- A spraying drone's tank rides on rubber, and four upright rods hanging from the body steady its top. This part guides one rod in the tank's top.
- Tank: HDPE, 4 mm wall, flat on top. That face is the datum. A round hole may be cut in it.
- Rod: 12 mm across, with its tip 13 mm below the datum.
- Motion: the tank sinks up to 30 mm and rises up to 5 mm against the rod, which must slide freely.
- Load: 130 N sideways from the rod.
- For removal, the tank can be lowered by only 47 mm, and must then be clear of the rod.
- No liquid may escape, even when it slops.
- 400 a year.

The tank must stay closed, so the guide is a blind socket. It is HDPE like the tank, so that it can be spin-welded by a 38 mm flange. It is turned from bar: round, and needing no mould at 400 a year.

Lowering the tank 47 mm must free a rod that reaches 13 mm below its top, so the mouth can stand at most 34 mm up. I take 32 mm. That gives 45 mm of engagement, and 15 mm remains when the tank has sunk 30 mm. The bore goes 22 mm below the tank's top, 9 mm past the rod's tip, for the 5 mm rise.

The 12.5 mm bore leaves 0.25 mm a side for sliding, and its mouth is chamfered to find the rod. At the mouth, 130 N puts 4.2 N m on the flange, about 0.9 MPa in the weld.

CAD program (FreeCAD, mm):

```python
"""Stay boss."""

import FreeCAD as App
import Part
from FreeCAD import Vector

LEAD_IN = 0.8  # at bores and spigots that are joined
BOSS_D, BOSS_T, BOSS_HUB, BOSS_H, BOSS_SUNK, BOSS_BORE = 38, 4, 24, 32, 26, 12.5  # the stays slide in the bosses, and only steady the tank


def outline(points):
    corners = [Vector(x, 0, z) for x, z in points]
    return Part.Face(Part.makePolygon(corners + corners[:1]))


def boss_spigot():
    return [(BOSS_HUB / 2 - LEAD_IN, -BOSS_SUNK), (BOSS_HUB / 2, LEAD_IN - BOSS_SUNK), (BOSS_HUB / 2, 0)]


def boss_profile():
    return [(BOSS_HUB / 2, BOSS_H), (BOSS_HUB / 2, BOSS_T + 3), (BOSS_HUB / 2 + 3, BOSS_T), (BOSS_D / 2, BOSS_T)]


r, floor = BOSS_BORE / 2, BOSS_T - BOSS_SUNK
profile = outline([(0, -BOSS_SUNK), *boss_spigot(), (BOSS_D / 2, 0), *boss_profile()[::-1], (r + LEAD_IN, BOSS_H), (r, BOSS_H - LEAD_IN), (r, floor), (0, floor)])

result = profile.revolve(Vector(0, 0, 0), Vector(0, 0, 1), 360)
Part.show(result)
```
